A 450 kg truck battery is rolled sideways out of its bay on a bed of seven rollers. This part carries one end of all seven; two are used per truck, 600 a year.

Datum: top of the bay's floor, at the middle of the bed.
- Rollers: 30 mm diameter, 120 mm apart, axes 17 mm above the floor. Their spindle ends are tapped M8 and end 118 mm from the bed's centre line.
- Battery underside: 32 mm above the floor; the part must stay clear of it.
- Floor: 20 mm plate with 9 mm holes at 300 mm to each side of the middle, 128 mm from the centre line, reached from below.
- Length of the floor along the bed: 880 mm.
- From the spindle ends to the bay wall: 44 mm, screw heads included.
- Dry, indoors.

The bar lies on the floor over its whole length, so it doesn't bend; it only has to hold seven spindles in line. Even if the battery rests on three rollers, each end carries 4,410 N / 6 = 735 N. Flat bar in S235 is enough, sawn, drilled and zinc-plated.

I take 20 x 28 mm. The height of 28 leaves 4 mm under the battery. The thickness of 20 leaves 24 mm to the wall for the screw heads. At 770 long it reaches 25 mm past the outer spindles.

Seven 9 mm holes, 17 mm up, let M8 screws pull the spindles against the bar's face. The two M8 threads for the floor screws run up through the bar at 300 mm from the middle. That is midway between the roller holes at 240 and 360, so the crossing holes never meet.

The part in OpenSCAD (millimetres):

```openscad
/*
Roller bar. One side of the bed on which the battery rolls out.

The origin lies on the floor, at the middle of the face that the spindles meet, 118 from the bed's centre line; y runs from there toward the bay wall.
*/

$fn = 96;

BED_BAR = [770, 20, 28];
BED_SCREW_X = 300;
BED_AXLE = 17;
BED_ROLLERS_X = [for (k = [-3:3]) 120 * k];
CLEAR_8 = 9;
SCREW_HOLE = 8;
SIDES = [1, -1];
eps = 0.1;

module bar() {
    difference() {
        translate([-BED_BAR[0] / 2, 0, 0])
            cube(BED_BAR);

        // Roller spindles
        for (x = BED_ROLLERS_X)
            translate([x, -eps, BED_AXLE])
                rotate([-90, 0, 0])
                    cylinder(d = CLEAR_8, h = BED_BAR[1] + 2 * eps);

        // Screws into the floor
        for (s = SIDES)
            translate([s * BED_SCREW_X, BED_BAR[1] / 2, -eps])
                cylinder(d = SCREW_HOLE, h = BED_BAR[2] + 2 * eps);
    }
}

bar();
```
